Please design the cat's face for a small classroom robot. It fits round the two eyes of an ultrasonic range module that stands upright on the robot's main board.

Take the datum midway between the eyes, on the module's front face. The eyes are 16 mm cans, 11 mm long, at 25.5 mm centres, and their mouths must stay clear. A crystal can, 10 mm wide, stands 3.3 mm proud of the module between 5 and 8.6 mm above the datum.

The module plugs downward into a socket. It is fully home when the main board's top is 27.4 mm below the datum, and your piece must stop it there. Two headlights stand low down on either side, starting 25.5 mm from the centre line.

Pupils will handle it, indoors. We need 10,000 a year, and there is no budget for a mould.

With no mould allowed, the face is a flat profile, laser cut from 2.5 mm black acrylic. It is 49 mm wide, inside the 51 mm between the headlights, and about 48 mm high.

The chin's straight edge lies 27.4 mm below the eyes. It lands on the main board and stops the module as it is plugged in. The back rests on the crystal can, which sets the depth, so the eyes stand 11 − 3.3 − 2.5 = 5.2 mm proud.

The eye holes are 16.4 mm. The 0.4 mm difference is filled from behind with flexible glue. At least 3.5 mm of sheet remains outside each eye, and about 2 mm above it at the root of the ear. That root has a 1.5 mm radius, because acrylic cracks from sharp inside corners. The ear tips are rounded to 3.2 mm for small hands, and the chin's corners to 13 mm. A triangular hole makes the nose; sharp corners would be a weak spot there too, so all three are rounded to 1 mm.

CAD program (CadQuery, mm):

```python
"""Cat mask. The origin lies midway between the eyes on the mask's back, 3.3 mm in front of the datum on the module; y points up and z forward."""

import math
import cadquery as cq

TYRE_D = 44
AXLE_Z = TYRE_D / 2
MOTOR_H = 10
BOARD_T = 1.6
BOARD_Z = AXLE_Z + MOTOR_H / 2
DECK_Z = BOARD_Z + BOARD_T
EYE_Z = 56
EYE_PITCH = 25.5
EYE_D = 16
MASK_W, MASK_T, MASK_CHIN_R = 49, 2.5, 13
MASK_CHIN = DECK_Z - EYE_Z  # the chin stands on the board, and stops the module as it is plugged in
MASK_BROW, MASK_BROW_W, MASK_BROW_R, EAR_SLOPE, EAR_TIP_R = 10, 20.2, 1.5, 48, 3.2
MASK_NOSE_W, MASK_NOSE_TOP, MASK_NOSE_TIP = 13, -14.4, -21  # to the triangle's sharp corners
MASK_NOSE_R = 1  # acrylic cracks from sharp inside corners
MASK_GLUE_GAP = 0.4  # across each eye, filled with flexible glue from behind

half, brow = MASK_W / 2, MASK_BROW_W / 2
ear = MASK_BROW + (half - brow) * math.tan(math.radians(EAR_SLOPE))
nose = (
    cq.Workplane("XY")
    .polyline([(0, MASK_NOSE_TIP), (MASK_NOSE_W / 2, MASK_NOSE_TOP), (-MASK_NOSE_W / 2, MASK_NOSE_TOP)])
    .close()
    .extrude(MASK_T)
    .edges("|Z")
    .fillet(MASK_NOSE_R)
)
eyes = (
    cq.Workplane("XY")
    .rarray(EYE_PITCH, 1, 2, 1)
    .circle((EYE_D + MASK_GLUE_GAP) / 2)
    .extrude(MASK_T)
)
mask = (
    cq.Workplane("XY")
    .polyline([(-half, MASK_CHIN), (half, MASK_CHIN), (half, ear), (brow, MASK_BROW), (-brow, MASK_BROW), (-half, ear)])
    .close()
    .extrude(MASK_T)
    .edges("|Z").edges(">>Y[-2]").fillet(MASK_BROW_R)
    .edges("|Z").edges(">Y").fillet(EAR_TIP_R)
    .edges("|Z").edges("<Y").fillet(MASK_CHIN_R)
    .cut(eyes)
    .cut(nose)
)

result = mask
```
